We need the clockwise propeller (seen from above) of a small four-rotor toy. Two go on each craft, 600,000 a year.

It must lift 0.33 N at about 4,800 rpm in hover and 0.5 N at 5,900 rpm, and the drive gives 4.5 mN·m continuously and 6.3 mN·m in a spurt. A blocked rotor gets about 18 mN·m, until the controller cuts its motor within 0.1 s. Its diameter may not exceed 140 mm, since the neighbouring shafts stand 160 mm away.

It sits on an upright steel shaft, 1.96 mm across. Measured from the top face of a 3.8 mm spacer that it rests on, the shaft ends 13.9 mm up and has a 1.25 mm cross hole 9 mm up. Parts of the body reach 3.6 mm above that face within 16 mm of the shaft, a guard's spokes climb to 6 mm above it at 68 mm out, and its rail lies outside 73 mm. The propeller will hit things, and the owner swaps it with a small screwdriver.

A large diameter lifts the most for a given power, so the propeller takes 135 mm of the 140 mm allowed. It is moulded in nylon, which is tough and also fills thin edges.

The two blades are cambered, with a round nose and a trailing edge of 0.45 mm, about as thin as the mould will fill. They are widest near the hub, about 16 mm at 18 mm radius, where they stand at about 26°. Toward the tip they narrow to 9 mm and flatten to about 12°, because the tip moves faster through the air.

The hub is a sleeve 14.5 mm long with a 2.06 mm bore, so it slides on by hand. A 1.2 mm screw passes through the shaft's cross hole and bites into both walls of the sleeve. It is the key as well as the fastener: even a blocked rotor's 18 N·mm over the 1.96 mm shaft is only about 9 N on each side. The blades join the hub at its top, clear of the body.

Each blade has a letter B on its upper face, 3 mm high and raised 0.2 mm, 18 mm from the shaft. The other two rotors carry the mirror image of this propeller on the same kind of shaft, so without a mark the owner could easily fit the wrong one, which pushes its corner down and tips the craft over at take-off. A new propeller must have the same letter as the old one, which is also that of the rotor diagonally opposite. The letter's sides stand upright, so that it leaves the mould freely though the blade slopes. The mirror image's designer is asked for an A of the same size in the same place.

The model, in CadQuery:

```python
"""Propeller B. Turns clockwise, seen from above. Z is measured up from the floor under the craft; the spacer's top face is at Z = 90.5."""

import math
import cadquery as cq

BORE_D, RUNNING_PLAY = 2.0, 0.04
SHAFT_D = BORE_D - RUNNING_PLAY
SMALL_PILOT_D = 1.0
FIT = 0.1
HUB_Z, HUB_TOP, HUB_D, HEAD_D, HEAD_Z, HUB_MOUTH = 90.5, 105.0, 4.9, 7.0, 102.0, (3.0, 1.2)
HUB_BORE = SHAFT_D + FIT
CROSS_Z = 99.5
CROSS_SEAT = 2.65
CROSS_PAD_D = 2.8
BLADE_ROWS = [
    (2.0, -2.4, 102.9, 2.4, 103.7, 1.8),
    (6, -3.6, 102.0, 4.0, 104.3, 1.5),
    (11, -5.8, 100.2, 5.0, 104.7, 1.25),
    (15, -8.0, 98.5, 5.3, 104.8, 1.15),
    (18, -8.8, 98.1, 5.4, 104.9, 1.1),
    (22, -8.5, 98.5, 5.4, 104.9, 1.1),
    (32, -7.6, 99.8, 5.3, 105.0, 1.1),
    (44, -6.4, 101.2, 5.1, 105.0, 1.05),
    (56, -5.2, 102.4, 4.9, 105.0, 1.05),
    (63, -4.5, 103.1, 4.6, 105.0, 1.05),
    (66.2, -3.8, 103.4, 3.6, 104.9, 1.05),
    (67.5, -2.4, 103.8, 1.6, 104.6, 1.05),
]
BLADE_CAMBER = 0.05
BLADE_NOSE, BLADE_BACK = 0.8, 0.55  # fullness of the aerofoil's round nose and of its back, in thicknesses
BLADE_EDGE = 0.45  # the trailing edge keeps a land for the mould to fill
MARK_X, MARK_H = 18, 0.22  # the letter's distance from the shaft, and its upright height: 0.2 square to the sloping blade


def tan(degrees):
    return math.tan(math.radians(degrees))


def eased(rows, steps, before=None, after=None):
    """The rows, with more between them on a smooth curve."""
    before = before or [2 * a - b for a, b in zip(rows[0], rows[1])]
    after = after or [2 * a - b for a, b in zip(rows[-1], rows[-2])]
    run, out = [before, *rows, after], []
    for four in zip(run, run[1:], run[2:], run[3:]):
        for t in (k / steps for k in range(steps)):
            out.append(tuple(b + t * (c - a + t * (2 * a - 5 * b + 4 * c - d + t * (3 * (b - c) + d - a))) / 2 for a, b, c, d in zip(*four)))
    return [*out, tuple(rows[-1])]


def blade_sections():
    """Trailing edge, the pole that cambers the middle line, leading edge and upright thickness at each station."""
    for r, y0, z0, y1, z1, thick in eased(BLADE_ROWS, 2):
        trailing, leading = cq.Vector(r, y0, z0), cq.Vector(r, y1, z1)
        yield trailing, (trailing + leading) * 0.5 + cq.Vector(0, 0, 9 / 4 * BLADE_CAMBER * (y1 - y0)), leading, thick * (leading - trailing).Length / (y1 - y0)


def make_propeller_a():
    """Turns anticlockwise, seen from above."""
    sections = []
    for trailing, pole, leading, thick in blade_sections():
        nose, back, edge = (cq.Vector(0, 0, z) for z in (BLADE_NOSE * thick, BLADE_BACK * thick, BLADE_EDGE / 2))
        faces = [cq.Edge.makeBezier([leading, leading + nose * side, pole + back * side, trailing + edge * side]) for side in (1, -1)]
        sections.append(cq.Wire.assembleEdges([*faces, cq.Edge.makeLine(trailing - edge, trailing + edge)]))
    blade = cq.Workplane(obj=cq.Solid.makeLoft(sections))

    neck = HUB_D / 2 + (HEAD_Z - HUB_Z) * tan(0.8)
    # The head's round shoulder leaves the top face at a slope of 0.15
    shoulder = math.hypot(1.4, HUB_TOP - HEAD_Z - 1.4) / 2 * math.tan((math.atan2(HUB_TOP - HEAD_Z - 1.4, 1.4) - math.atan(0.15)) / 2)
    hub = (
        cq.Workplane("XZ")
        .polyline([
            (HEAD_D / 2, HEAD_Z + 1.4),
            (HEAD_D / 2, HEAD_Z),
            (neck, HEAD_Z),
            (HUB_D / 2, HUB_Z),
            (HUB_BORE / 2 + 0.3, HUB_Z),
            (HUB_BORE / 2, HUB_Z + 0.3),
            (HUB_BORE / 2, HUB_TOP - HUB_MOUTH[1]),
            (HUB_MOUTH[0] / 2, HUB_TOP - HUB_MOUTH[1]),
            (HUB_MOUTH[0] / 2, HUB_TOP),
            (HEAD_D / 2 - 1.4, HUB_TOP),
        ])
        .sagittaArc((HEAD_D / 2, HEAD_Z + 1.4), shoulder)
        .close()
        .revolve(360, (0, 0), (0, 1))
    )
    # The cross screw is the key; it seats on a pad and bites into both walls
    pad = cq.Workplane("XZ", origin=(0, CROSS_SEAT, CROSS_Z)).circle(CROSS_PAD_D / 2).extrude(1)
    pilot = cq.Workplane("XZ", origin=(0, 0, CROSS_Z)).circle(SMALL_PILOT_D / 2).extrude(HUB_D, both=True)
    return hub.union(blade).union(blade.rotate((0, 0, 0), (0, 0, 1), 180)).union(pad).cut(pilot)


plain = make_propeller_a().mirror("XZ")

# a letter B, its top toward the blade's tip; its sides stand upright to leave the mould
mark = (
    cq.Workplane(cq.Plane(origin=(MARK_X, 0, HUB_Z), xDir=(0, -1, 0), normal=(0, 0, 1)))
    .polyline([(-1, -1.5), (0.5, -1.5), (1, -1), (1, -0.4), (0.75, 0), (1, 0.4), (1, 1), (0.5, 1.5), (-1, 1.5)])
    .close()
    .pushPoints([(0, 0.625), (0, -0.625)])
    .rect(1, 0.75)
    .extrude(HUB_TOP - HUB_Z)
    .intersect(plain.translate((0, 0, MARK_H)))  # follows the blade's upper face
)

result = plain.union(mark).union(mark.rotate((0, 0, 0), (0, 0, 1), 180))
```
